One half shell of a robot's forearm, split at mid-plane. x runs forward from the elbow on the roll axis, y up, w outward from the split.

- Both halves clamp two 6713 bearings (65 × 80 × 7) at x = 107 to 114 and 115.5 to 122.5, and a 56 mm hexagon at 128 to 134.5.
- Wrist axis at (261, 0): 6804 bearing (32 outside), w = 38 to 45.
- Gearbox at (165, −24): seat at w = 19.3, 53.5 mm spigot, M3 on radius 31 at 105°, 225°, 345°; 6806 bearing (42 outside), w = 38 to 45.
- The opposite motor, 42.3 square, reaches w = 44 at (200, 20).
- A belt idler on M5 slides from (210.8, −27) to (209.6, −17), on the outer face, w = 46.
- Bolts to the other half: M5 at (147, 40) and (207, −41), with 9 mm spigots 2 high; M4 at (129, ±39).
- A cable winds behind the bearings, round a fixed rim of radius 32, as the forearm rolls ±150°. It passes forward outside the bearings, and its 10 × 5 mm plug goes through the neck's front wall. A clip holds it at (148, 24), w = 38, with its screw at (148, 16.5).
- Three pairs of 6 × 3 magnets hold a cover on the outer face, at (126, 0), (236, −39) and (232, 41). The cover's magnets stand 1.5 mm into this part.
- Loads: 7 N m bending at the roll bearings, 240 N belt pull.
- 50 yearly.

The roll bearings' centres are only 8.5 mm apart, so 7 N m loads each with 7 / 0.0085 ≈ 0.8 kN. They need a stiff, round seat. The neck has a radius of 46 mm, which leaves up to 6 mm round their outer rings. A rib of 1.54 mm between the rings fills the 1.5 mm gap, so tightening the inner rings takes out the play.

It's a PETG print with the side wall on the bed. The seats for the wrist and gearbox bearings then open upward. The neck's round side hangs 1.25 mm or more above the bed, so it needs support.

The wall is 3.5 mm thick and printed solid, because the idler is clamped to it against the belt. Ribs 4 mm thick join the wrist's seat to the rim, and the gearbox housing runs straight into it. The underside is left open at the motors and the wrist.

A 44 mm opening lets the other motor's end into the wall. One spigot seat is round and the other slightly long, so the halves meet without binding. Nut pockets sit in the outer face. Beside the bearings a channel takes the cable forward.

CAD program (CadQuery, mm):

```python
"""Forearm far frame. X and Y are the brief's x and y; its w runs to -Z."""

from math import acos, atan2, cos, degrees, hypot, radians, sin, sqrt
import cadquery as cq

FOREARM = 261
PRESS, SLIP, RUN, LEAD_IN = 0.04, 0.1, 0.3, 0.5
CLEARANCE = {4: 4.5, 5: 5.5}
NUT = {4: (7, 3.2), 5: (8, 4.7)}  # ISO 4032: across flats, height
FLANGE_NUT = {5: (11.8, 5)}  # serrated flange, height
CLIP = (4, 8, 7.5)  # cable, width, from the cable to the screw
TAPPING_PILOT = 2.3
COVER_MAGNET, MAGNET_PEG = (6, 3), 1.5  # a cover's magnets stand proud and locate it
BEARINGS = {  # bore, outside, width, outside of the inner ring
    "6804": (20, 32, 7, 23.8), "6806": (30, 42, 7, 33.8), "6713": (65, 80, 7, 70),
}
ROLL_MOTOR_X = 98
PLANET_Z = 9
OUTPUT_R = 26.4
OUTPUT_GAP = 0.4
UNIT_R = 28.6
UNIT_LUG_R = 31
UNIT_LUG = 7.2
UNIT_SEAT = 13.8
ROLL_BEARINGS = (PLANET_Z, 17.5)
ROLL_COLLAR = 2
ROLL_HEX = 56
ROLL_HEX_Z = (30, 36.5)
LOOP_ROOM, LOOP_WAY = (32, 42.8, 3.3), 45  # radii and rear wall of the harness's room in the neck; angle of its way out
FOREARM_REAR = 174
FRAME_OUTLINE = [(FOREARM_REAR, 55.5), (FOREARM + 1.5, 44.5)]  # x, radius
FRAME_FLOOR = [(200, -47), (235, -46), (235, -43.5), (200, -44.5)]
FRAME_IN, FRAME_OUT, FRAME_WALL, NECK_R, NECK_X = 38, 46, 3.5, 46, (ROLL_MOTOR_X + 0.5, 136)
NECK_BOLTS, FRAME_BOLTS, FRAME_SEAT = [(129, -39), (129, 39)], [(147, 40), (207, -41)], 41.75
UNITS = {"near": (200, 20), "far": (165, -24)}
UNIT_Z, LUG_ANGLES = 5.5, (105, 225, 345)
IDLER_SLOT = ((210.8, -27), (209.6, -17))  # slack and tight end
NECK_CLIP = (148, 24)
WRIST_MAGNETS = [(126, 0), (236, -39), (232, 41)]
CENTRE = [(0, 0)]
NECK = cq.Plane(origin=(ROLL_MOTOR_X, 0, 0), xDir=(0, 0, -1), normal=(1, 0, 0))


def polar(r, angle):
    return r * cos(radians(angle)), r * sin(radians(angle))


def level(z0, z1):
    return cq.Workplane("XY", origin=(0, 0, min(z0, z1)))


def contour(grow, z0, z1):
    """The frame's outline, drawn anticlockwise round its two circles."""
    (x0, r0), (x1, r1) = [(x, r + grow) for x, r in FRAME_OUTLINE]
    a = acos((r0 - r1) / (x1 - x0))
    return (
        level(z0, z1)
        .moveTo(x0 + r0 * cos(a), r0 * sin(a))
        .threePointArc((x0 - r0, 0), (x0 + r0 * cos(a), -r0 * sin(a)))
        .lineTo(x1 + r1 * cos(a), -r1 * sin(a))
        .threePointArc((x1 + r1, 0), (x1 + r1 * cos(a), r1 * sin(a)))
        .close()
        .extrude(abs(z1 - z0))
    )


def slot(d, a, b, z0, z1):
    dx, dy = b[0] - a[0], b[1] - a[1]
    return (
        level(z0, z1)
        .pushPoints([((a[0] + b[0]) / 2, (a[1] + b[1]) / 2)])
        .slot2D(hypot(dx, dy) + d, d, degrees(atan2(dy, dx)))
        .extrude(abs(z1 - z0))
    )


def block(x, y, z, on="XY"):
    return (
        cq.Workplane(on)
        .pushPoints([(min(x), min(y), min(z))])
        .box(abs(x[1] - x[0]), abs(y[1] - y[0]), abs(z[1] - z[0]), centered=False)
    )


def boss(d, z0, z1, at=CENTRE):
    return level(z0, z1).pushPoints(at).circle(d / 2).extrude(abs(z1 - z0))


def seat(d, mouth, floor, at=CENTRE, lead=LEAD_IN):
    """A bore with a lead-in at its mouth."""
    way = lead if floor > mouth else -lead
    body = (
        cq.Workplane("XZ")
        .polyline([(0, mouth), (d / 2 + lead, mouth), (d / 2, mouth + way), (d / 2, floor), (0, floor)])
        .close()
        .revolve(360, (0, 0, 0), (0, 1, 0))
        .val()
    )
    return cq.Workplane("XY").pushPoints(at).eachpoint(lambda place: body.moved(place))


def bearing_seat(body, name, mouth, floor, through):
    """The seat of an outer ring, and the opening in the shoulder behind it."""
    _, outside, _, inner_ring = BEARINGS[name]
    return body.cut(seat(outside - PRESS, mouth, floor)).cut(boss((2 * outside + inner_ring) / 3, floor, through))


def nut_pockets(body, d, outside, floor, inside, at):
    pockets = level(outside, floor).pushPoints(at).polygon(6, 2 * (NUT[d][0] + RUN) / sqrt(3)).extrude(abs(outside - floor))
    return body.cut(pockets).cut(boss(CLEARANCE[d], floor, inside, at))


_, outside, width, _ = BEARINGS["6713"]
unit, thin = UNITS["far"], FRAME_OUT - FRAME_WALL
(first, second), (hex_rear, hex_front), (wall, room, lip) = ROLL_BEARINGS, ROLL_HEX_Z, LOOP_ROOM
groove, rib, collar = (outside - PRESS) / 2, (first + width - PRESS / 2, second + PRESS / 2), second + width + ROLL_COLLAR + 0.5
rear, front = (x - ROLL_MOTOR_X for x in NECK_X)

neck = (
    cq.Workplane(NECK)
    .workplane(offset=rear)
    .circle(NECK_R)
    .extrude(front - rear)
    .intersect(block(NECK_X, (-2 * NECK_R, 2 * NECK_R), (0, FRAME_OUT - 1.25)))
)

wrist_seat = bearing_seat(boss(66, FRAME_IN, FRAME_OUT), "6804", FRAME_IN, FRAME_IN + BEARINGS["6804"][2], FRAME_OUT)

lugs = [polar(UNIT_LUG_R, angle) for angle in LUG_ANGLES]
unit_seat = (
    boss(2 * UNIT_R, UNIT_Z + UNIT_SEAT, FRAME_OUT)
    .union(boss(UNIT_LUG, UNIT_Z + UNIT_SEAT, FRAME_OUT, lugs))
    .cut(seat(2 * (OUTPUT_R + OUTPUT_GAP), UNIT_Z + UNIT_SEAT, FRAME_IN))
)
unit_seat = bearing_seat(unit_seat, "6806", FRAME_IN, FRAME_IN + BEARINGS["6806"][2], FRAME_OUT)
unit_seat = unit_seat.cut(seat(4, UNIT_Z + UNIT_SEAT, UNIT_Z + UNIT_SEAT + 8, lugs, lead=0.3))

# side wall with its rim, roof and floor; the underside is open at the motors and at the wrist
underside = (
    cq.Workplane("XY")
    .polyline([(110, -60), (320, -60), (320, 60), (209, 60), (209, 20), (110, 20)])
    .close()
    .extrude(FRAME_IN)
)
frame = (
    contour(0, 0, FRAME_OUT)
    .cut(contour(-3, 0, thin))
    .cut(underside)
    .union(cq.Workplane("XY").polyline(FRAME_FLOOR).close().extrude(FRAME_OUT))
    .union(neck)
)

# the room where the harness winds, and the seats in which the halves squeeze the roll bearings and the output ring
profile = [
    (0, rear), (wall + 0.5, rear), (wall + 0.5, lip), (room, lip), (room, first), (groove, first), (groove, rib[0]),
    (groove - 2.5, rib[0]), (groove - 2.5, rib[1]), (groove, rib[1]), (groove, second + width + 0.2),
    (groove - 2.5, second + width + 0.2), (groove - 2.5, collar), (OUTPUT_R + OUTPUT_GAP, collar),
    (OUTPUT_R + OUTPUT_GAP, hex_rear), (0, hex_rear),
]
roll_room = (
    cq.Workplane("XY", origin=(ROLL_MOTOR_X, 0, 0))
    .polyline([(x, r) for r, x in profile])
    .close()
    .revolve(360, (0, 0, 0), (1, 0, 0))
)
roll_hex = (
    cq.Workplane(NECK)
    .workplane(offset=hex_rear - SLIP)
    .polygon(6, 2 * (ROLL_HEX - PRESS) / sqrt(3))
    .extrude(hex_front - hex_rear + 2 * SLIP)
)
frame = (
    frame.cut(roll_room)
    .cut(roll_hex)
    .cut(cq.Workplane(NECK).workplane(offset=hex_rear).circle(24).extrude(front - hex_rear))
)

# bearings of the wrist, gearbox housing, their ribs, bolts and fittings
other_unit = (
    cq.Workplane("XY", origin=(*UNITS["near"], thin))
    .rect(44, 44)
    .extrude(FRAME_WALL)
    .edges("|Z")
    .chamfer(4)
)
frame = (
    frame.union(block((FOREARM, FOREARM + 44), (-2, 2), (FRAME_IN, thin)))
    .union(block((FOREARM - 2, FOREARM + 2), (-43, 43), (FRAME_IN, thin)))
    .union(block((unit[0] - 2, unit[0] + 2), (unit[1] - 27, -53), (FRAME_IN, thin)))
    .cut(boss(60, FRAME_IN, FRAME_OUT, [(FOREARM, 0)]))
    .union(wrist_seat.translate((FOREARM, 0, 0)))
    .cut(boss(50, thin, FRAME_OUT, [unit]))
    .union(unit_seat.translate((*unit, 0)))
    .cut(other_unit)
    .union(boss(13, 0, FRAME_OUT, FRAME_BOLTS))
    .union(boss(10, FRAME_IN + 1, FRAME_OUT, WRIST_MAGNETS[1:]))
)
frame = nut_pockets(frame, 5, FRAME_OUT, FRAME_SEAT, 0, FRAME_BOLTS)
frame = nut_pockets(frame, 4, FRAME_OUT, 12.5, 0, NECK_BOLTS)
frame = (
    frame.cut(seat(COVER_MAGNET[0] + SLIP, FRAME_OUT, FRAME_OUT - COVER_MAGNET[1] - MAGNET_PEG, WRIST_MAGNETS, lead=0.3))
    .cut(slot(CLEARANCE[5], *IDLER_SLOT, FRAME_IN, FRAME_OUT))
    .cut(slot(FLANGE_NUT[5][0] + 0.6, *IDLER_SLOT, FRAME_IN, thin))
)

# a round seat and a short slot that points at it: together they locate two pins without binding
(x0, y0), (x, y) = FRAME_BOLTS
dx, dy = polar(0.6, degrees(atan2(y - y0, x - x0)))
frame = (
    frame.cut(seat(9 + SLIP, 0, 2.5, [(x0, y0)], lead=0.3))
    .cut(slot(9 + SLIP, (x - dx, y - dy), (x + dx, y + dy), 0, 2.5))
)

# the harness passes outside the bearings, and its plug through the front wall
across, out = polar(1, LOOP_WAY)
way = cq.Plane(origin=(ROLL_MOTOR_X, 0, 0), xDir=(0, -across, out), normal=(0, out, across))
frame = (
    frame.cut(block((-3.5, 6), (first - 1, collar), (groove - 3, room + 0.4), way))
    .cut(block((-5.5, 6), (collar, front), (groove - 3, room + 0.4), way))
    .union(block((NECK_CLIP[0] - 4, NECK_CLIP[0] + 4), (NECK_CLIP[1] - 11, NECK_CLIP[1] + 3), (FRAME_IN, thin)))
    .cut(boss(TAPPING_PILOT, FRAME_IN, FRAME_OUT, [(NECK_CLIP[0], NECK_CLIP[1] - CLIP[2])]))
)

# drawn for the near side
result = frame.mirror("XY")
```
